We need the sheet for a servo motor's stator pack, 21.7 mm long. The rotor has ten poles and turns at 3000 rpm, so the field alternates at 250 Hz. Everything is measured from the shaft axis, with angle 0 on one tooth.

Inside turns a 29 mm rotor. Outside, an aluminium frame with a bore of 56 ± 0.01 mm is shrunk on and must grip by 0.04 to 0.14 mm. A 2.5 mm pin stands 0.6 mm into that bore at 90° and keeps the pack from turning.

Twelve coils, each on its own tooth, have 82 turns of wire 0.48 mm thick over its enamel. A needle lays them and wants a lane 1.1 mm wide between the 0.25 mm papers that line the slots. End caps plug into the pack with 1.1 mm pegs at 26.1 mm radius, one behind each tooth.

6.2 million sheets a year.

At 250 Hz thick sheet wastes power in eddy currents, so this is M270-35A, 0.35 mm thick; 62 sheets fill the 21.7 mm. A progressive die stamps it as a closed ring.

The bore is 30 mm, which leaves 0.5 mm of air gap. The teeth are 4 mm wide. Each tooth's flux splits two ways behind it, so the rim needs at least half of that; it keeps 2.4 mm at the middle of a slot. The slot mouths are 2 mm wide: the papers' edges cover part of that and still leave the needle its 1.1 mm lane.

The rim is 56.09 mm across, held to ±0.04 mm in the die, which gives the grip asked for. Its groove at 90° is 2.6 mm wide and clears the pin's tip by 0.1 mm. The peg holes lie behind the tooth roots, where the flux has begun to part.

The part in FreeCAD (millimetres):

```python
"""Stator lamination."""

import FreeCAD as App
import Part
from FreeCAD import Vector
from math import cos, radians, sin, tan

TEETH = 12
LAM_T = 0.35
FRAME_BORE = 56
SHRINK_FIT = 0.09
STATOR_BORE, TOOTH_W, SHOE_AT, YOKE_AT, SLOT_MOUTH = 30, 4, 15.8, 24.8, 2
STATOR_PIN_D = 2.5
STATOR_PIN_IN = 0.6
NEEDLE_LANE = 1.1
STACK_PEG_D = 1.1
STACK_PEG_AT = 26.1
ORIGIN, AXIS = Vector(0, 0, 0), Vector(0, 0, 1)


def lean(length, degrees):
    """How far a line at this angle to X rises over a length along X."""
    return length * tan(radians(degrees))


SLOT_ANGLE = 180 / TEETH


def beside_slot_middle(x, gap):
    """The point at x along a tooth that stays gap short of the middle of the next slot."""
    return x, lean(x, SLOT_ANGLE) - gap / cos(radians(SLOT_ANGLE))


def with_far_side(side):
    """Points in one half of the slot between the tooth on +X and the next one, and their images in the other half."""
    c, s = cos(radians(2 * SLOT_ANGLE)), sin(radians(2 * SLOT_ANGLE))
    return side + [(x * c + y * s, x * s - y * c) for x, y in reversed(side[:-1])]


def slot_corners():
    """From the bore round to the bore."""
    return with_far_side([beside_slot_middle(STATOR_BORE / 2 - 2, SLOT_MOUTH / 2), beside_slot_middle(SHOE_AT, SLOT_MOUTH / 2), *liner_corners(0)[1:4]])


def liner_corners(inset):
    """A line that keeps its distance from shoes, teeth and yoke."""
    near, far, flank = SHOE_AT + inset, YOKE_AT - inset, TOOTH_W / 2 + inset
    return with_far_side([(near, beside_slot_middle(SHOE_AT, NEEDLE_LANE / 2)[1]), (near, flank), (far, flank), beside_slot_middle(far, 0)])


def stator_groove():
    width, depth = STATOR_PIN_D + 0.1, 2 * (STATOR_PIN_IN + 0.1)
    groove = Part.makeBox(width, depth, LAM_T, Vector(-width / 2, FRAME_BORE / 2 - depth / 2, 0))
    upright = [e for e in groove.Edges if e.BoundBox.ZLength > LAM_T / 2]
    return groove.makeFillet(LAM_T / 2, upright)


points = [Vector(x, y, 0) for x, y in slot_corners()]
slot = Part.Face(Part.makePolygon(points + points[:1])).extrude(Vector(0, 0, LAM_T))
peg_hole = Part.makeCylinder(STACK_PEG_D / 2, LAM_T, Vector(STACK_PEG_AT, 0, 0))

# The seams of the two large cylinders lie in the pin groove and in a slot mouth
disc = Part.makeCylinder((FRAME_BORE + SHRINK_FIT) / 2, LAM_T).rotated(ORIGIN, AXIS, 90)
bore = Part.makeCylinder(STATOR_BORE / 2, LAM_T).rotated(ORIGIN, AXIS, SLOT_ANGLE)

cutters = [bore, stator_groove()]
for i in range(TEETH):
    angle = i * 360 / TEETH
    cutters.append(slot.rotated(ORIGIN, AXIS, angle))
    cutters.append(peg_hole.rotated(ORIGIN, AXIS, angle))

lamination = disc.cut(cutters).removeSplitter()

result = lamination
Part.show(result)
```
